One wall panel of our cleanroom air shower needs a stiffener on its back. The panel is 1.21 mm stainless 304, and screws along its edge press it onto foam tape 18 mm wide, which pushes back with 15 kPa once squeezed from 3.2 to 2 mm. Between screws the edge must stay straight.

The bracket of the emergency stop interrupts that edge, so one stiffener goes above it and one below. Heights from the bracket's middle: the bracket fills -60 to +60, the room runs from -475 to a fixed tab at +445, and screws sit at -309, -106, +98 and +301. From the panel's edge inward: screws at 19, end of the case's lip at 39, nozzle rims from 204. The panel is also screwed to the bracket itself, at heights -45 and +45 and 54 from the panel's edge.

The panel is hung by lifting it 9 mm and lowering it, and needs 4 mm of play sideways. Filtered air flows behind it. We build 600 stiffeners a year.

The tape pushes with 0.015 N/mm2 x 18 mm = 0.27 N per mm of edge. Over the 204 mm between screws, a bare strip of panel 43 mm wide would bow by about 1 mm, which is most of the tape's squeeze of 1.2 mm. An angle of 20 x 20 x 1.21 mm has some 300 times the stiffness of that strip.

It is laser cut and bent once, from the panel's own 304, so it welds to the panel and needs no paint that could flake into filtered air. One leg lies on the panel, the other stands up 43 mm from the panel's edge, which leaves the 4 mm of play to the case's lip.

The free lengths are 385 mm above the bracket and 415 mm below. At 350 mm one piece fits both. Set 20 mm from the bracket, it stays clear through the 9 mm lift.

That leaves 160 mm of edge bare across the bracket, from -80 to +80. With a stiffener holding each end level, the bare strip would bow there by 1 mm x (160/204)^4 = 0.4 mm, and the panel's screws into the bracket hold it to less. The tape so keeps at least 0.8 mm of its 1.2 mm squeeze.

The model, in FreeCAD:

```python
"""Short rib. One stands over the stop button's bracket, and one under it.

y runs up the panel from the rib's own middle, which lies 255 mm above or below the bracket's.
x = 0 is the panel's back, and z runs inward from 43 mm inside the panel's edge.
"""

import math
import FreeCAD as App
import Part
from FreeCAD import Vector

SKIN = 1.21
PANEL_RIB = 20
SHORT_RIB_L = 350


def angle_rib(leg, t, length):
    """An equal angle along y; its foot lies on x = 0."""
    y = length / 2
    centre = Vector(2 * t, y, 2 * t)
    middle = Vector(-math.sqrt(0.5), 0, -math.sqrt(0.5))
    outer = Part.Arc(Vector(0, y, 2 * t), centre + middle * (2 * t), Vector(2 * t, y, 0))
    inner = Part.Arc(Vector(2 * t, y, t), centre + middle * t, Vector(t, y, 2 * t))
    section = Part.Wire([
        Part.LineSegment(Vector(0, y, leg), Vector(0, y, 2 * t)).toShape(),
        outer.toShape(),
        Part.LineSegment(Vector(2 * t, y, 0), Vector(leg, y, 0)).toShape(),
        Part.LineSegment(Vector(leg, y, 0), Vector(leg, y, t)).toShape(),
        Part.LineSegment(Vector(leg, y, t), Vector(2 * t, y, t)).toShape(),
        inner.toShape(),
        Part.LineSegment(Vector(t, y, 2 * t), Vector(t, y, leg)).toShape(),
        Part.LineSegment(Vector(t, y, leg), Vector(0, y, leg)).toShape(),
    ])
    return Part.Face(section).extrude(Vector(0, -length, 0))


result = angle_rib(PANEL_RIB, SKIN, SHORT_RIB_L)
Part.show(result)
```
